This body joins two air-driven silicone fingers to a flange adapter and shares -0.5 to +1 bar between them; 300 are needed a year, wiped with a damp cloth. From the centre of its top face, the adapter's Ø30 neck brings hollow Ø4.92 spigots at x = +7.3 (finger air, 7 long) and x = -7.3 (suction, 4 long), each in a 5 × 1.5 O-ring, a 27 × 1.5 rim ring, and two M5 screws at y = ±6 reaching 5 mm in, while an M5 suction cup may hang below on the axis. Each finger's gripping face starts 20.4 mm out and 25 mm down, leaning 15° outward; measured from that face its D-shaped root runs from -0.6 to 19.9 mm, is 20.4 wide with a half-elliptic back 12.2 deep, stands 12.5 high, seals on the pocket's roof with a 2.5 mm lip, takes air from 2.4 mm out and an M3 × 14 screw in a 4 × 1.5 O-ring at 9.4 mm, and pushes out with 36 N.

One port has to feed two leaning sockets, so the air passage bends. Drilling it would leave crossed holes to plug. I have the base laser sintered in PA12 with a 3.6 mm branch and a 3 mm suction line built in, then melt the skin shut and dip-coat it, inside as well. The hub face and seal seats are milled, and the ports reamed to 5 mm for the spigots.

The pockets follow the D of the roots with 0.1 mm play a side, so a finger cannot go in turned. Their walls are 1.8 mm toward the middle and 2.2 mm at the sides. A window in the right one's inner wall drains it.

O-ring seats are 1.2 mm deep for 1.5 mm cord, a squeeze of a fifth. The suction port takes a spigot only 4.5 mm deep, so a reversed adapter stands 2.5 mm proud. M5 threads are brass inserts in 6.4 × 7 mm holes. A 12 mm wide bridge ties both sockets to the hub.

The part in FreeCAD (millimetres):

```python
"""Base."""

import math
import FreeCAD as App
import Part
from FreeCAD import Vector

SPLAY = 15  # each finger leans out from the hub axis
ROOT_X = 20.4  # hub axis to the gripping face at the socket mouth
ROOT_DROP = 25  # hub top to that place
HUB_D = 30
HUB_H = 8.3
WAIST_D = 26.6
WAIST_TOP = 9.7
WAIST_BOTTOM = 18.3
SHOULDER_R = 2.2
BRIDGE_W = 12
BRIDGE_BOTTOM = 22
BRIDGE_R = 2.3
NECK_R = 2.4
HUB_BLEND = 1.5
SOCKET = (-2.5, 22.4, 25, 3)
SOCKET_H = 20
CROWN = 1.2  # sockets and their pockets end in half an ellipse, this much deeper than half wide
LEAST_CORNER = 0.8
ROOF_R = 2.5
MOUTH_R = 0.6
SCREW_X = 9.4
CUFF = (-0.6, 19.9, 20.4, 1.5)
CUFF_PLAY = 0.1  # a side
POCKET_H = 12.5
LEAD_IN = 0.4
WINDOW_W = 2.7
WINDOW_BITE = 0.2  # into the socket's wall
WINDOW_TOP = 12.4
WINDOW_SILL = 6.4
WINDOW_TIP = 4.8  # leaves a sound wall under the window
WINDOW_WEB = 7  # stays in the middle of its upper half
WINDOW_WEB_FOOT = 16.2  # below the hub top
WINDOW_REACH = 8.4  # to each side
PORT_X = 7.3
BOLT_Y = 6
SQUEEZE = 0.2  # of every seal
RIM_SEAL = (27, 1.5)  # keeps dirt out of the joint and holds no pressure
PORT_SEAL = (5, 1.5)
PORT_SEAT_D = 8.5  # the seal fills 80% of the room round its spigot
INSERT_HOLE = (6.4, 7)  # diameter and depth, from the insert's data sheet
PORT_D = 5
PORT_RELIEF = 0.5  # the suction port narrows this far under its spigot
BRANCH_D = 3.6
BRANCH_DEPTH = 10  # leaves 2 mm or more of wall to the suction passage and the inserts
SUCTION_D = 3
SUCTION_Y = 6
SUCTION_DEPTHS = (3.5, 7.5, 12.5, 15.5)  # its bends
AIR_SLOT = (2.4, 5.1, 11)  # in the socket roof: from, to, length across the finger
LIP_T = 2.5
M3_CLEAR = 3.4
EDGE_BREAK = 0.3
SPIGOT_L = (7, 4)  # finger port, suction port: the long one is too long for the suction port, so the adapter seats one way only
PORT_SEAT_DEPTH = PORT_SEAL[1] * (1 - SQUEEZE)
RIGHT = App.Placement(Vector(ROOT_X, 0, -ROOT_DROP), App.Rotation(Vector(0, 1, 0), -SPLAY))
LEFT = App.Placement(Vector(0, 0, 0), App.Rotation(Vector(0, 0, 1), 180)) * RIGHT


def on_circle(diameter, count, start=0):
    return [(diameter / 2 * math.cos(a), diameter / 2 * math.sin(a)) for a in (math.radians(start + 360 * k / count) for k in range(count))]


HUB_BOLTS = on_circle(2 * BOLT_Y, 2, 90)
PORTS = on_circle(2 * PORT_X, 2)


def fillet_polyline(points, radius):
    """Edges of an open polyline with rounded corners."""
    edges = []
    start = points[0]
    for before, corner, after in zip(points, points[1:], points[2:]):
        back = (before - corner).normalize()
        ahead = (after - corner).normalize()
        half_angle = back.getAngle(ahead) / 2
        reach = radius / math.tan(half_angle)
        middle = corner + (back + ahead).normalize() * (radius / math.sin(half_angle) - radius)
        arc_start = corner + back * reach
        arc_end = corner + ahead * reach
        edges.append(Part.LineSegment(start, arc_start).toShape())
        edges.append(Part.Arc(arc_start, middle, arc_end).toShape())
        start = arc_end
    edges.append(Part.LineSegment(start, points[-1]).toShape())
    return edges


def passage(points, radius, diameter):
    """Round passage along a polyline with rounded corners."""
    path = Part.Wire(fillet_polyline(points, radius))
    profile = Part.Wire(Part.Circle(points[0], points[1] - points[0], diameter / 2).toShape())
    return path.makePipeShell([profile], True, False)


def countersunk_hole(diameter, depth, point, direction):
    """Hole with a broken edge at its mouth."""
    hole = Part.makeCylinder(diameter / 2, depth, point, direction)
    sink = Part.makeCone(diameter / 2 + EDGE_BREAK, diameter / 2, EDGE_BREAK, point, direction)
    return hole.fuse(sink)


def d_outline(size, grow=0.0, z=0.0):
    """The D of sockets and of their pockets: flat toward the object, crowned outside."""
    inner, outer, half, corner = size[0] - grow, size[1] + grow, size[2] / 2 + grow, max(size[3] + grow, LEAST_CORNER)
    spring = outer - CROWN * half
    edges = fillet_polyline([Vector(spring, half, z), Vector(inner, half, z), Vector(inner, -half, z), Vector(spring, -half, z)], corner)
    ellipse = Part.Ellipse(Vector(outer, 0, z), Vector(spring, half, z), Vector(spring, 0, z))
    edges.append(Part.ArcOfEllipse(ellipse, -math.pi / 2, math.pi / 2).toShape())
    return Part.Wire(edges)


def air_slot(height):
    near, far, length = AIR_SLOT
    slot = Part.makeBox(far - near, length, height, Vector(near, -length / 2, POCKET_H))
    return slot.makeFillet(LEAD_IN, [e for e in slot.Edges if e.BoundBox.ZLength > height / 2])


def socket_arm():
    """One socket with its half of the bridge, in the finger's frame."""
    lean = math.radians(SPLAY)
    foot = RIGHT.inverse().multVec(Vector(0, 0, -BRIDGE_BOTTOM))
    roof_end = foot.x + (SOCKET_H - foot.z) * math.tan(lean)
    y = -BRIDGE_W / 2
    bridge = Part.Face(Part.makePolygon([
        Vector(foot.x, y, foot.z), Vector(0, y, foot.z + foot.x * math.tan(lean)), Vector(0, y, SOCKET_H),
        Vector(roof_end, y, SOCKET_H), Vector(foot.x, y, foot.z)])).extrude(Vector(0, BRIDGE_W, 0))
    arm = Part.Face(d_outline(SOCKET)).extrude(Vector(0, 0, SOCKET_H))
    arm = arm.fuse(bridge).removeSplitter()

    underside = [e for e in arm.Edges
                 if abs(RIGHT.multVec(e.CenterOfMass).z + BRIDGE_BOTTOM) < 0.01
                 and abs(abs(e.CenterOfMass.y) - BRIDGE_W / 2) < 0.01]
    arm = arm.makeFillet(BRIDGE_R, underside)
    inner_wall = [e for e in arm.Edges
                  if abs(e.CenterOfMass.x - SOCKET[0]) < 0.01
                  and abs(e.CenterOfMass.y) < BRIDGE_W / 2 + 0.01
                  and 1 < e.CenterOfMass.z < SOCKET_H - 1]
    arm = arm.makeFillet(NECK_R, inner_wall)
    roof = [e for e in arm.Edges if e.CenterOfMass.z > SOCKET_H - 0.001 and e.CenterOfMass.x > roof_end + 0.01]
    arm = arm.makeFillet(ROOF_R, roof)
    return arm.makeFillet(MOUTH_R, [e for e in arm.Edges if e.CenterOfMass.z < 0.001])


def drain_window():
    """Window along the socket's inner wall, in the finger's frame. It opens the pocket below the lip, so no seal depends on it."""
    near = SOCKET[0] + WINDOW_BITE
    far = near - WINDOW_W
    y = -SOCKET[2] / 2
    tip = Vector(near, y, WINDOW_TIP)
    sill = Vector(far, y, WINDOW_SILL)
    chord = sill - tip
    sagitta = 2 * NECK_R - math.sqrt((2 * NECK_R) ** 2 - (chord.Length / 2) ** 2)
    middle = (tip + sill) * 0.5 + Vector(chord.z, 0, -chord.x).normalize() * sagitta
    sides = Part.makePolygon([sill, Vector(far, y, WINDOW_TOP), Vector(near, y, WINDOW_TOP), tip])
    outline = Part.Wire(sides.Edges + [Part.Arc(tip, middle, sill).toShape()])
    window = Part.Face(outline).extrude(Vector(0, SOCKET[2], 0))
    web = Part.makeBox(SOCKET[2], WINDOW_WEB, SOCKET_H, Vector(ROOT_X - SOCKET[2] / 2, -WINDOW_WEB / 2, -WINDOW_WEB_FOOT))
    window = window.cut(web.transformed(RIGHT.inverse().toMatrix()))
    openings = [Part.makeBox(CUFF[0] - near, WINDOW_REACH - BRIDGE_W / 2, POCKET_H - LIP_T - WINDOW_TIP, Vector(near, side, WINDOW_TIP))
                for side in (BRIDGE_W / 2, -WINDOW_REACH)]
    return window.multiFuse(openings).removeSplitter()


arm = socket_arm()
arms = arm.transformed(RIGHT.toMatrix()).fuse(arm.transformed(LEFT.toMatrix())).removeSplitter()

# hub, blended into both arms
hub_outline = fillet_polyline([Vector(0, 0, -WAIST_BOTTOM), Vector(WAIST_D / 2, 0, -WAIST_BOTTOM), Vector(WAIST_D / 2, 0, -WAIST_TOP),
                               Vector(HUB_D / 2, 0, -HUB_H), Vector(HUB_D / 2, 0, 0)], SHOULDER_R)
hub_outline += Part.makePolygon([Vector(HUB_D / 2, 0, 0), Vector(0, 0, 0), Vector(0, 0, -WAIST_BOTTOM)]).Edges
hub = Part.Face(Part.Wire(hub_outline)).revolve(Vector(0, 0, 0), Vector(0, 0, 1), 360)
base = arms.fuse(hub).removeSplitter()
seams = []
for edge in base.Edges:
    point = Part.Vertex(edge.discretize(3)[1])
    if all(point.distToShape(shape.Shells[0])[0] < 0.001 for shape in (hub, arms)):
        seams.append(edge)
base = base.makeFillet(HUB_BLEND, seams)

# step for the rim seal
rim_depth = RIM_SEAL[1] * (1 - SQUEEZE)
rim = Part.makeCylinder(HUB_D, rim_depth, Vector(0, 0, -rim_depth))
base = base.cut(rim.cut(Part.makeCylinder(RIM_SEAL[0] / 2, rim_depth, Vector(0, 0, -rim_depth))))

# finger pockets, screw holes and air mouths
roof_middle = (POCKET_H + SOCKET_H) / 2
finger_cuts = [
    Part.Face(d_outline(CUFF, CUFF_PLAY)).extrude(Vector(0, 0, POCKET_H)),
    Part.makeLoft([d_outline(CUFF, CUFF_PLAY + LEAD_IN), d_outline(CUFF, CUFF_PLAY, LEAD_IN)], True, True),
    air_slot(roof_middle - POCKET_H + BRANCH_D / 4),
    Part.makeCylinder(M3_CLEAR / 2, SOCKET_H - POCKET_H, Vector(SCREW_X, 0, POCKET_H)),
]
for frame in (RIGHT, LEFT):
    for tool in finger_cuts:
        base = base.cut(tool.transformed(frame.toMatrix()))
base = base.cut(drain_window().transformed(RIGHT.toMatrix()))

# finger air: down from the right port, then through both roofs
mouth = RIGHT.multVec(Vector(AIR_SLOT[1] - LEAD_IN, 0, roof_middle))
knee = mouth.x - (mouth.z + BRANCH_DEPTH) / math.tan(math.radians(SPLAY))
base = base.cut(passage([Vector(-mouth.x, 0, mouth.z), Vector(-knee, 0, -BRANCH_DEPTH), Vector(knee, 0, -BRANCH_DEPTH), mouth],
                        2 * BRANCH_D, BRANCH_D))

# suction: from the left port, round the finger air, to the thread under the hub
first, second, third, last = SUCTION_DEPTHS
base = base.cut(passage([Vector(-PORT_X, 0, 0), Vector(-PORT_X, 0, -first), Vector(-PORT_X, SUCTION_Y, -second),
                         Vector(-PORT_X, SUCTION_Y, -third), Vector(-PORT_X / 2, SUCTION_Y / 2, -last), Vector(0, 0, -last)],
                        SUCTION_D, SUCTION_D))

# seats of the port seals, over the bores that take the adapter's spigots
down = Vector(0, 0, -1)
for (x, y), depth in zip(PORTS, (BRANCH_DEPTH, min(SPIGOT_L) + PORT_RELIEF)):
    base = base.cut(Part.makeCylinder(PORT_SEAT_D / 2, PORT_SEAT_DEPTH, Vector(x, y, 0), down))
    base = base.cut(countersunk_hole(PORT_D, depth - PORT_SEAT_DEPTH, Vector(x, y, -PORT_SEAT_DEPTH), down))

# holes of the inserts
for x, y in HUB_BOLTS:
    base = base.cut(countersunk_hole(INSERT_HOLE[0], INSERT_HOLE[1], Vector(x, y, 0), down))
base = base.cut(countersunk_hole(INSERT_HOLE[0], INSERT_HOLE[1], Vector(0, 0, -BRIDGE_BOTTOM), Vector(0, 0, 1)))

result = base
Part.show(result)
```
